Backbone of a gantry's vertical axis: a 1,100 mm column between two welded end plates. It slides in guides behind it and carries a gripper below. Datum: its axis and lower end; heights upward.

Front wall, (across, height):
- cable bush, 40 mm hole: (0, 540)
- 20 mm holes for lines: (0, 660), (−34, 66), (0, 120)
- M5: 80 × 90 mm rectangle about (0, 660); (±24, 120); (±40, 30)
- earth, M6: (−35, 480)

Left wall, M6: ±30 mm fore and aft at 685; 35 mm forward and 15 mm back at 25.

Back: a 150 mm wide flat for the rails is welded on.

- Cables run down inside.
- Brake stop: 1.1 kN sideways, 1.54 m below the lowest guide.
- Sideways give in such a stop: under 1.5 mm.
- Twelve a year.

Cables inside, flat walls for fittings and bending from any side all point to a square hollow section. It is S235, sawn to length, then drilled and tapped.

Stiffness sets the size. A 120 × 120 × 6 tube has I = 5.7 × 10⁶ mm⁴ with its rounded corners. Taken as if it ran right down to the load, it gives 1,100 × 1,540³ / (3 × 210,000 × 5.7 × 10⁶) = 1.1 mm. A 100 mm tube of the same wall gives 2.0 mm, over the limit. Strength is no issue: 1.7 kN m over 95,000 mm³ is 18 MPa.

The 6 mm wall also gives M5 and M6 screws a full diameter of thread or close to it, so the fittings need no welded bosses. All openings lie in the front and left walls, and the back stays whole under its welded flat.

The part in CadQuery (millimetres):

```python
"""Ram tube. The origin lies on its axis, at its lower end."""

import cadquery as cq

RAM_EARTH = (-35, 2370)
RAM, RAM_WALL, RAM_R, RAM_Z = 120, 6, 10, (1890, 2990)
RAM_CABLE_HOLE = 40
RAM_CABLE_Z = 2430
RAM_BOX_Z = 2550
RAM_BOX_SCREWS = (80, 90)
RAM_WIRE_HOLE = 20
REGULATOR_Z = 2010
REGULATOR_SCREWS = 48
AIR_VALVE_Z = 1920
AIR_VALVE_SCREWS = 80
VALVE_LEAD = (-34, 1956)
Z_TOW_SCREWS = (-30, 30)
LOOP_SCREWS = [(y, 1915) for y in (-35, 15)]
LIGHT_LINK = dict(pitch=56, end=65)
Z_CHAIN = dict(link=LIGHT_LINK, run=6, lean=[0] * 5)
Z_CHAIN_Z = 2569


def grid(dx, dy, about=(0, 0)):
    return [(about[0] + i * dx / 2, about[1] + j * dy / 2) for i in (-1, 1) for j in (-1, 1)]


def pair(gap):
    return (-gap / 2, gap / 2)


def drilled(body, face, points, d, deep):
    return body.cut(face.pushPoints(points).circle(d / 2).extrude(-deep))


def rounded_bar(w, h, r, length):
    return cq.Workplane("XY").rect(w, h).extrude(length).edges("|Z").fillet(r)


def box_section(w, h, wall, r, length):
    return rounded_bar(w, h, r, length).cut(rounded_bar(w - 2 * wall, h - 2 * wall, r - wall, length))


Z_TOW_Z = Z_CHAIN_Z + (Z_CHAIN["run"] - len(Z_CHAIN["lean"])) * LIGHT_LINK["pitch"] - (LIGHT_LINK["end"] - 15)

low, top = RAM_Z
front = cq.Workplane("XZ").workplane(offset=RAM / 2)
left = cq.Workplane("YZ").workplane(offset=RAM_WALL - RAM / 2)

tube = box_section(RAM, RAM, RAM_WALL, RAM_R, top - low)
tube = drilled(tube, front, [(0, RAM_CABLE_Z - low)], RAM_CABLE_HOLE, RAM_WALL)
tube = drilled(tube, front, [(x, z - low) for x, z in ((0, RAM_BOX_Z), (0, REGULATOR_Z), VALVE_LEAD)], RAM_WIRE_HOLE, RAM_WALL)
tube = drilled(tube, front, grid(*RAM_BOX_SCREWS, (0, RAM_BOX_Z - low)), 5, RAM_WALL)
tube = drilled(tube, front, [(x, z - low) for gap, z in ((REGULATOR_SCREWS, REGULATOR_Z), (AIR_VALVE_SCREWS, AIR_VALVE_Z)) for x in pair(gap)], 5, RAM_WALL)
tube = drilled(tube, front, [(RAM_EARTH[0], RAM_EARTH[1] - low)], 6, RAM_WALL)
tube = drilled(tube, left, [(y, Z_TOW_Z - low) for y in Z_TOW_SCREWS] + [(y, z - low) for y, z in LOOP_SCREWS], 6, RAM_WALL)

result = tube
```
